The foot of a toy letter B splits into two pods that become a robot's tracks. This is one pod's outer cover, which shows the letter's face. X runs from the spine, Y from the foot, Z from the letter's middle plane.

- Room: Y 0 to 16, Z 8.45 (joint with the pod's shell) to 13.75; the nose slopes from (54.5, 0) to (65.5, 9.5).
- Hinge link: jaws 2.15 mm apart, axis Y 13.9, Z 11.25, between X 25 and 41.5. It reaches 6.05 mm below the axis and clicks at 0 and 105 degrees. Snap-on push 55 N on each pin.
- Shell: conical seats for 4.2 mm bosses at (60.7, 12.3), Z 4.6, and (5.8, 5.9), Z 2.9. A 2 x 6 mm screw enters 5 mm at each. Locating hole, 2 mm, at (47, 5).
- A connector turns about (5.8, 5.9), on a 4.2 mm journal. Stowed, it reaches to X 21.3, Y 11.5 and Z 11.75. It swings half a turn, out past the foot and the spine.
- 100,000 a year.

I mould the cover in ABS with its face in the cavity. Everything that meets the shell then points one way and leaves with the core.

Two bosses, 4.2 mm thick, stand well past the joint and end in the shell's conical seats, so the screws pull the halves into line. Their pilots are 6 mm deep for 5 mm of thread. The rear boss is 9 mm long and serves as the connector's journal too, which saves a separate pivot. A 1.75 mm pin at (47, 5) locates the middle.

The hinge sits in a notch open to the top edge. Two pins, 2.55 mm thick and 1.8 mm long, face each other across it. They have flats 2.3 mm apart for each of the two clicks. At 1 mm from the root, 55 N over a section modulus of 1.45 mm³ gives 38 MPa, close enough to yield that ribs 1.2 mm thick back the pins down to Z 9.3. The face's edge along the top is bevelled, so that it rolls past the body.

The model, in CadQuery:

```python
"""Pod cover right."""

import math
import cadquery as cq

DRAFT = 0.6
SLOPE = math.tan(math.radians(DRAFT))
WALL, RIB = 1.4, 1.2
LEAD = 0.3  # lead-in of bores and pins
SEAM = 0.5
BEYOND = 90  # outside every piece
HALF = 13.75
BELLY = 65.5
OUTLINE = [(0, 0), (54.5, 0), (BELLY, 9.5), (BELLY, 35), (0, 35)]
CORNER = 2
EDGE = 1.3
BAND, BAND_RISE = 3.1, 0.5
FIELD = HALF - BAND_RISE
CEILING = FIELD - WALL
POD_SEAM = 16
DECK_SEAM = 35
DECK = DECK_SEAM - SEAM / 2
LOWER_COUNTER = (22.8, 41.8, 21.9, DECK, 3.6)
HINGE_DEPTH = 2.5
HINGE_Z = HALF - HINGE_DEPTH
POD_PITCH = 5.7
OUTER_PIN_D = 2.55
PIN_FLATS, PIN_LENGTH = 2.3, 1.8
SEAM_BEVEL = 0.9  # lets the corners roll past each other
LIP_GAP = 0.2
POD_LIPS = (2.1, 6.05)
POD_NOTCH_X = (25, 41.5)
PIN_RIB_Z = 9.3
TORSO_POD_PIN = LOWER_COUNTER[2] - LIP_GAP - POD_LIPS[0]  # so high that a track swings within its own half of the letter
POD_PIN = TORSO_POD_PIN - POD_PITCH
SCREW_LENGTH = 6
PILOT = 1.6
BOSS = 4.2
DOWEL_D, DOWEL_LENGTH, DOWEL_PLAY = 2, 2.5, 0.25
POD_TOP = POD_SEAM - SEAM / 2
POD_SPLIT = 8.45
NOSE_SCREW, TAIL_SCREW = (60.7, 12.3), (5.8, 5.9)
NOSE_SEAT, TAIL_SEAT, SPIGOT = 5, 3.3, 0.4  # depths of the screw bosses
POD_SEATS = [(NOSE_SCREW, NOSE_SEAT), (TAIL_SCREW, TAIL_SEAT)]
POD_DOWEL = (47, 5)
BERTH = [(-1, -1), (21.7, -1), (21.7, 7.3), (7.4, 11.7), (-1, 11.7)]
SCREEN_ALONG, SCREEN_Z = (1.5, 7.5), (2, 11.4)
POD_POSE = 105

UP, DOWN = (0, 0, 1), (0, 0, -1)


def level(z):
    return cq.Workplane("XY", origin=(0, 0, z))


def block(x0, x1, y0, y1, z0, z1):
    return cq.Workplane("XY", origin=(x0, y0, z0)).box(x1 - x0, y1 - y0, z1 - z0, centered=False)


def rounded(points, inset=0):
    """An outline with its corners rounded, except those at the top, and then inset."""
    wire = cq.Wire.makePolygon(points, close=True)
    if inset:
        wire = wire.offset2D(-inset, "intersection")[0]
    return cq.Sketch().face(wire).vertices("not >Y").fillet(CORNER - inset)


def turned(points, at, way):
    """Revolves (length, radius) points about the line from at along way, which is square to Y."""
    plane = cq.Plane(origin=at, xDir=way, normal=(0, 1, 0))
    return cq.Workplane(plane).polyline(points).close().revolve(360, (0, 0), (1, 0))


def pin(at, way, d, length, root=0.4):
    return turned([(-root, 0), (-root, d / 2), (length - LEAD, d / 2), (length, d / 2 - LEAD), (length, 0)], at, way)


def bore(at, way, d, depth):
    """A cored hole with a lead-in at its mouth."""
    r = d / 2
    return turned([(0, 0), (0, r + LEAD), (LEAD, r - LEAD * SLOPE), (depth, r - depth * SLOPE), (depth, 0)], at, way)


def boss(at, d, tip):
    """A round boss that hangs from the ceiling."""
    return level(CEILING).center(*at).circle(d / 2).extrude(tip - CEILING, taper=DRAFT)


# the block, with its chamfer and the raised band round the sunk field
cover = level(0).placeSketch(rounded(OUTLINE)).extrude(HALF, taper=DRAFT)
cover = cover.faces(">Z").edges().chamfer(EDGE)
field = level(FIELD).polyline(OUTLINE).close().offset2D(-(EDGE + BAND), "intersection").extrude(BAND_RISE + 1)
cover = cover.cut(field)

# the piece between the split and the face, up to the drafted seam
piece = (
    cq.Workplane("YZ", origin=(-1, 0, 0))
    .polyline([(-1, POD_SPLIT), (POD_TOP + (HALF - POD_SPLIT) * SLOPE, POD_SPLIT), (POD_TOP, HALF), (-1, HALF)])
    .close()
    .extrude(BEYOND + 1)
)
cover = cover.intersect(piece)

# the room and the berth, with a rib between them
depth = CEILING - POD_SPLIT
pod_outline = [*OUTLINE[:3], (BELLY, POD_TOP), (0, POD_TOP)]
room = level(POD_SPLIT).placeSketch(rounded(pod_outline, WALL)).extrude(depth, taper=DRAFT)
berth_rib = (
    level(CEILING)
    .polyline(BERTH)
    .close()
    .offset2D(RIB + depth * SLOPE, "intersection")
    .extrude(-depth, taper=DRAFT)
)
berth = level(POD_SPLIT).polyline(BERTH).close().extrude(depth, taper=DRAFT)
cover = cover.cut(room.cut(berth_rib)).cut(berth)

# the sunk windscreen in the sloping nose
(x0, y0), (x1, y1) = OUTLINE[1:3]
screen = (
    cq.Workplane(cq.Plane(origin=(x0, y0, POD_SPLIT), xDir=(x1 - x0, y1 - y0, 0), normal=UP))
    .center(sum(SCREEN_ALONG) / 2, (BAND_RISE - 1) / 2)
    .rect(SCREEN_ALONG[1] - SCREEN_ALONG[0], BAND_RISE + 1)
    .extrude(SCREEN_Z[1] - POD_SPLIT)
)
cover = cover.cut(screen)

# the notch, between the ribs that carry the hinge pins
for x in (POD_NOTCH_X[0] - RIB, POD_NOTCH_X[1] - 1):
    cover = cover.union(block(x, x + RIB + 1, POD_PIN - HINGE_DEPTH, POD_TOP - WALL / 2, PIN_RIB_Z, CEILING))
cover = cover.cut(block(*POD_NOTCH_X, POD_PIN - POD_LIPS[1] - LIP_GAP, POD_SEAM + 1, POD_SPLIT - 1, HALF + 1))

# breaks the edge between the face and the seam
seam_bevel = (
    cq.Workplane("YZ", origin=(-1, 0, 0))
    .polyline([(POD_TOP + 1, HALF - SEAM_BEVEL - 1), (POD_TOP - SEAM_BEVEL - 1, HALF + 1), (POD_TOP + 1, HALF + 1)])
    .close()
    .extrude(BEYOND + 1)
)
cover = cover.cut(seam_bevel)

# a pair of flats lies along the link where it is flush, and another at the angle at which it clicks
slab = cq.Workplane("YZ", origin=(0, POD_PIN, HINGE_Z)).rect(2 * OUTER_PIN_D, PIN_FLATS).extrude(BEYOND)
flats = slab.intersect(slab.rotate((0, POD_PIN, HINGE_Z), (1, POD_PIN, HINGE_Z), POD_POSE))
for way, end in zip((1, -1), POD_NOTCH_X):
    hinge_pin = pin((end, POD_PIN, HINGE_Z), (way, 0, 0), OUTER_PIN_D, PIN_LENGTH)
    cover = cover.union(hinge_pin.intersect(flats))

# screw bosses, which nest in the shell; the connector turns on the rear one
x, y = NOSE_SCREW
nose_boss = (
    level(CEILING)
    .moveTo(x - BOSS / 2, POD_TOP - WALL / 2)
    .lineTo(x - BOSS / 2, y)
    .threePointArc((x, y - BOSS / 2), (x + BOSS / 2, y))
    .lineTo(x + BOSS / 2, POD_TOP - WALL / 2)
    .close()
    .extrude(-depth, taper=DRAFT)
)
cover = cover.union(nose_boss)
for at, seat in POD_SEATS:
    tip = seat - SPIGOT
    cover = cover.union(boss(at, BOSS, tip)).cut(bore((*at, tip), UP, PILOT, SCREW_LENGTH))

cover = cover.union(boss(POD_DOWEL, DOWEL_D + RIB, POD_SPLIT))
cover = cover.union(pin((*POD_DOWEL, POD_SPLIT), DOWN, DOWEL_D - DOWEL_PLAY, DOWEL_LENGTH))

result = cover
```
